Each suspension arm of a tracked vehicle needs a solid stop at either end of its swing; that makes 560 stops a year. The stop stands on a 4 mm steel frame plate. From the plate's hull-side face as datum, the arm's 10 mm thick cheek swings between 20 and 30 mm, and its straight edge should land flat on the stop. The worst blow is 5.9 kN, square to that edge. At the same spot an M8 bolt runs through the plate into a 20 mm boss on the hull, and helps to hold the frame. The boss's face lies on the datum and has a 16.4 mm recess. Mud and water reach the stop.

Stop and bolt share one place, so the post is a thick sleeve round the bolt: it takes the blow and passes the clamping force to the hull's boss.

Square bar gives the cheek's edge a flat to land on, where a round post would be dented along a line. The post is 30 mm long. It starts flush with the plate's hull side, so its corners and the plate round it bear on the boss's rim together, and ends level with the cheek's far face, so the full 10 mm makes contact.

The blow acts about 21 mm from the plate: 5,900 × 21 = 124 N m. A 16 mm square with a 9 mm hole has a section modulus of 642 mm³, so the blow alone gives 193 MPa. The bolt, of grade 8.8 and fully tightened, presses with about 17 kN on 192 mm² and adds 88 MPa on the pressed side: 281 MPa in all. That is 46 MPa above the yield of S235, in which the post would give a little there and the bolt would lose grip. So the bar is S355, which yields at 355 MPa and leaves 74 MPa in hand; it welds to the plate with the same wire. A 12 mm bar would see about 530 MPa from the blow alone.

Bright bar is sawn and drilled, then welded into a square opening that sets its angle.

The part in build123d (millimetres):

```python
"""Stop post."""

from build123d import *

CLEAR = {2: 2.4, 2.5: 2.9, 3: 3.4, 4: 4.5, 5: 5.5, 6: 6.6, 8: 9, 10: 11}
CHEEK_IN = 34
PLATE_IN = 60
PLATE_T = 4
PLATE_OUT = PLATE_IN + PLATE_T
STOP_BAR = 16
ON, UNDER = (Align.CENTER, Align.CENTER, Align.MIN), (Align.CENTER, Align.CENTER, Align.MAX)


def top(z):
    """A face that looks up at that height."""
    return Plane.XY.offset(z)


def holes(plane, points, d, depth):
    with Locations(plane), Locations(*points):
        Cylinder(d / 2, depth, align=UNDER, mode=Mode.SUBTRACT)


CENTRE = [(0, 0)]

with BuildPart() as post:  # square bar of S355: blow and bolt together are too much for S235
    Box(STOP_BAR, STOP_BAR, PLATE_OUT - CHEEK_IN, align=ON)
    holes(top(PLATE_OUT - CHEEK_IN), CENTRE, CLEAR[8], PLATE_OUT - CHEEK_IN)

result = post.part
```
